Two upright plates, 70 mm apart, hold a drone's upper and lower motor on the end of a 60 mm arm tube. You are designing that plate. Datum is the tube's axis, y across and z up.

The motor mounts lie on the plate's ends at z ±82 and are 88 wide. Their ribs butt against the plate's inner face, 12 mm in from the mounts' ends, and have M5 threads at y ±36.5, z ±76. The tube has a 5.05 mm hole at z 0 on its +y side, to set the plate's angle. Its outer end is open, and the motors' leads run inside it.

Together the motors lift 960 N. If one stops, the other twists the pod about the vertical with 38 N m, which pushes each plate sideways with 543 N. The plate must come off the tube for repair. It works in rain and constant vibration. 720 a year.

A plate that comes off, yet doesn't fret under vibration, should grip the tube all round. So it is a split clamp, milled from 7075 plate and 12 mm thick, flush with the ends of the motor mounts.

The outline is 88 by 164 mm, so both mounts rest on its ends. The bore is 60.08 mm, close enough for one screw to close it. A 3 mm slit runs down from the bore into a 24 mm arch in the lower end. An M5 screw crosses the slit at z −39, between bore and arch. Its head sits 30 mm deep in the edge, so the threaded length and the grip stay short.

The bore itself takes the lift and the sideways push, and friction keeps the plate from turning or sliding. A 5 mm dowel, pressed in from the edge until it enters the hole in the tube's wall, sets the angle and stops any creep. For repair it is driven on, only just through the tube's wall, and taken out at the tube's open end before the next flight, since a loose pin would chafe the motors' leads. Its seat is reamed to 4.98 mm, since only the grip holds it. A 16 mm hole pierces the plate above the tube.

The model, in CadQuery:

```python
"""Pod plate. A split clamp on the tube, which carries both motor plates."""

import cadquery as cq

LEAD = 0.5
PITCH = {3: 0.5, 4: 0.7, 5: 0.8, 6: 1, 8: 1.25, 10: 1.5}
CLEAR = {3: 3.4, 4: 4.5, 5: 5.5, 6: 6.6, 8: 9, 10: 11}
DOWEL_PRESS = 0.02  # a seat that is open at both ends is reamed under size, since only its grip keeps the m6 dowel
TUBE_D = 60
POD_W = 88
POD_H = 90
POD_T = 12
POD_SLIT = 3
POD_CLAMP_Z, POD_CLAMP_SEAT, POD_CLAMP_THREAD, POD_EYE, POD_ARCH = -39, 14, 14, (58, 16), (-64, 24)
POD_BORE = TUBE_D + 0.08
POD_DOWEL_SEAT = 5 - DOWEL_PRESS
MOUNT_T, MOUNT_RIB, MOUNT_BOLT_Y = 8, (15, 12), 36.5
MOUNT_BOLT_Z = -MOUNT_T - MOUNT_RIB[1] / 2

half = POD_H - MOUNT_T
face = cq.Workplane("YZ", origin=(POD_T / 2, 0, 0))
edge = cq.Workplane("ZX", origin=(0, POD_W / 2, POD_CLAMP_Z))
dowel = cq.Workplane("ZX", origin=(0, POD_W / 2, 0))

plate = (
    cq.Workplane("XY")
    .box(POD_T, POD_W, 2 * half)
    .edges("|X")
    .fillet(2)
    .copyWorkplane(face)
    .hole(POD_BORE, POD_T)
    .edges(cq.selectors.RadiusNthSelector(-1))
    .chamfer(LEAD)
)

plate = (
    plate.copyWorkplane(face)
    .center(0, -half)
    .slot2D(2 * (half + POD_ARCH[0]) + POD_ARCH[1], POD_ARCH[1], 90)
    .cutBlind(-POD_T)
    .copyWorkplane(face)
    .center(0, -POD_H / 2)
    .rect(POD_SLIT, POD_H)
    .cutBlind(-POD_T)
    .copyWorkplane(face)
    .pushPoints([(0, POD_EYE[0])])
    .hole(POD_EYE[1], POD_T)
    .copyWorkplane(face)
    .rarray(2 * MOUNT_BOLT_Y, 2 * (POD_H + MOUNT_BOLT_Z), 2, 2)
    .hole(CLEAR[5], POD_T)
)

# Blind thread, drilled three pitches deeper.
thread = POD_W / 2 + POD_CLAMP_THREAD
plate = (
    plate.copyWorkplane(edge)
    .cboreHole(CLEAR[5], 9, POD_W / 2 - POD_CLAMP_SEAT, POD_W / 2)
    .copyWorkplane(edge)
    .hole(5, thread)
    .copyWorkplane(edge)
    .hole(5 - PITCH[5], thread + 3 * PITCH[5])
    .copyWorkplane(dowel)
    .hole(POD_DOWEL_SEAT, POD_W / 2)
)

result = plate
```
